Please design the lid for the two sides of a robot's upper arm; one shape must fit both, 800 a year. It keeps dust, splashes and fingers away from a belt drive on one side and cables on the other, and it is in plain view.

Take the elbow axis as origin and the casting's rim as z = 0. The rim is R52 round the origin and R53.5 round (−145, 0), joined by hollow flanks of R250. M3 threads stand at (−29, ±43), (−145, ±49.5) and (−194.5, 0). A soft seal on the rim is 1.5 thick and must be squeezed to exactly 1.0.

Pulley ends at both centres reach up to z = 17. On the cable side a bracket at x = −118 reaches 34 to one side and 16 high. Nothing may touch. The cover carries no load beyond knocks.

The lid is a light shell with a shaped outside, wanted 800 times a year in one form, so I mould it in ABS with a 2.5 mm roof.

It rises 23 mm. The roof is crowned, R400 across and R1100 along, which stiffens it and hides sink. The crown drops about 2.4 mm by the two centres, so the inside is still 19 mm above the casting there, 2 mm over the pulleys. The flanks lean in by 27° round the ends and by only about 11° at the middle of the hollow sides, and a 9 mm radius rounds the upper edge.

At each screw a pad stands 1 mm below the edge and rests on metal. It sets the seal's squeeze and lets the screw clamp solid plastic instead of foam. The heads sit low, on lugs 2 mm above the edge, in scallops that open to the outside. With 4° of draft these leave a two-plate mould without slides. The outline is symmetrical about its long axis, so the same cover fits both sides.

The model, in CadQuery:

```python
"""Arm cover. The origin is on the elbow axis; z = 0 is the cover's lower edge, 1 mm above the casting's rim."""

import math
import cadquery as cq

FOAM_GAP = 1
PAD = 2.8
CLEARANCE = 3.4


def tan(a):
    return math.tan(math.radians(a))


def both_sides(*spots):
    return [(u, k * v) for u, v in spots for k in (1, -1)]


CENTRES3 = (430 - 28 * 5) / 2  # a 430 mm HTD5 belt on two pulleys of 28 teeth
BARREL_R = 53.5
ELBOW_R = 52
WAIST_R = 250
FORK_SCREWS = [*both_sides((-29, 43), (-CENTRES3, 49.5)), (-CENTRES3 - 49.5, 0)]

HEIGHT = 23
TAPER = 27
ACROSS = 400  # radius of the crown
ALONG = 1100  # radius of the crown along the cover
EDGE = 9
WALL = 2.5
NOTCH = 3.6  # half width of a screw's notch
CROWN_WAIST_R = 2000  # radius of the waist at the crown
LUG = 2
NOTCH_RUN = 8


def waist_points(inset=0, waist=WAIST_R):
    """The centre of the waist's arc, and where it meets the barrel's and the elbow's arcs."""
    big, small, waist = BARREL_R - inset, ELBOW_R - inset, waist + inset
    x = ((big + waist) ** 2 - (small + waist) ** 2 + CENTRES3**2) / (2 * CENTRES3)
    barrel = cq.Vector(-CENTRES3, 0, 0)
    centre = cq.Vector(x - CENTRES3, math.sqrt((big + waist) ** 2 - x**2), 0)
    a = barrel + (centre - barrel).normalized() * big
    b = centre.normalized() * small
    return centre, a, b


def fork_outline(inset=0, waist=WAIST_R, z=0):
    """The waisted outline of a fork arm at its rim, about the elbow axis."""
    centre, a, b = waist_points(inset, waist)
    middle = centre.y - waist - inset
    return (
        cq.Workplane("XY", origin=(0, 0, z))
        .moveTo(a.x, a.y)
        .threePointArc((-CENTRES3 - BARREL_R + inset, 0), (a.x, -a.y))
        .threePointArc((centre.x, -middle), (b.x, -b.y))
        .threePointArc((ELBOW_R - inset, 0), (b.x, b.y))
        .threePointArc((centre.x, middle), (a.x, a.y))
        .close()
    )


def cover_dome(inset=0):
    """The cover's outside, or with an inset its inside: drafted flanks, a crown and a rounded edge."""
    top = HEIGHT - inset
    lower = fork_outline(inset).val()
    upper = fork_outline(inset + (top + 1) * tan(TAPER), CROWN_WAIST_R, top + 1).val()
    flanks = cq.Workplane(obj=cq.Solid.makeLoft([lower, upper], True))

    middle = (ELBOW_R - CENTRES3 - BARREL_R) / 2
    pivot = HEIGHT - ALONG
    shoulder = HEIGHT - ACROSS + math.sqrt((ACROSS - inset) ** 2 - 90**2)
    crown = (
        cq.Workplane("YZ", origin=(middle, 0, 0))
        .moveTo(-90, -10)
        .lineTo(90, -10)
        .lineTo(90, shoulder)
        .threePointArc((0, top), (-90, shoulder))
        .close()
        .revolve(30, (0, pivot), (1, pivot))
        .rotate((middle, 0, pivot), (middle, 1, pivot), -15)
    )
    return flanks.intersect(crown).faces(">Z").edges().fillet(EDGE - inset)


def toward_edge(spot):
    """The middle and the angle of a slot that runs from a screw out through the nearest edge."""
    centre, a, b = waist_points()
    x, y = spot
    if a.x < x < b.x:
        out = cq.Vector(centre.x - x, math.copysign(centre.y, y) - y, 0).normalized()
    else:
        out = cq.Vector(x + CENTRES3, y, 0).normalized()
    return x + out.x * NOTCH_RUN / 2, y + out.y * NOTCH_RUN / 2, math.degrees(math.atan2(out.y, out.x))


def notches(r, low, high):
    """Drafted scallops that open from each screw to the nearest edge."""
    cuts = []
    wide = r + (high - low) * tan(4)
    for spot in FORK_SCREWS:
        x, y, angle = toward_edge(spot)
        cuts.append(
            cq.Workplane("XY", origin=(x, y, low))
            .slot2D(NOTCH_RUN + 2 * r, 2 * r, angle)
            .workplane(offset=high - low)
            .slot2D(NOTCH_RUN + 2 * wide, 2 * wide, angle)
            .loft(ruled=True)
            .val()
        )
    return cq.Workplane(obj=cq.Compound.makeCompound(cuts))


# The cover stands on these at its screws, so that they clamp solid and set the squeeze of the foam.
pads = fork_outline(z=-FOAM_GAP).extrude(FOAM_GAP).intersect(notches(PAD, -FOAM_GAP, 0))

# The solid outside of the cover, and the room in it.
outside = cover_dome().cut(notches(NOTCH, LUG, HEIGHT + 1)).union(pads)
room = cover_dome(WALL).cut(notches(NOTCH + WALL - 0.5, -1, HEIGHT + 1))

screw_holes = (
    cq.Workplane("XY", origin=(0, 0, -FOAM_GAP))
    .pushPoints(FORK_SCREWS)
    .circle(CLEARANCE / 2)
    .extrude(FOAM_GAP + LUG + 1)
)

result = outside.cut(room).cut(screw_holes)
```
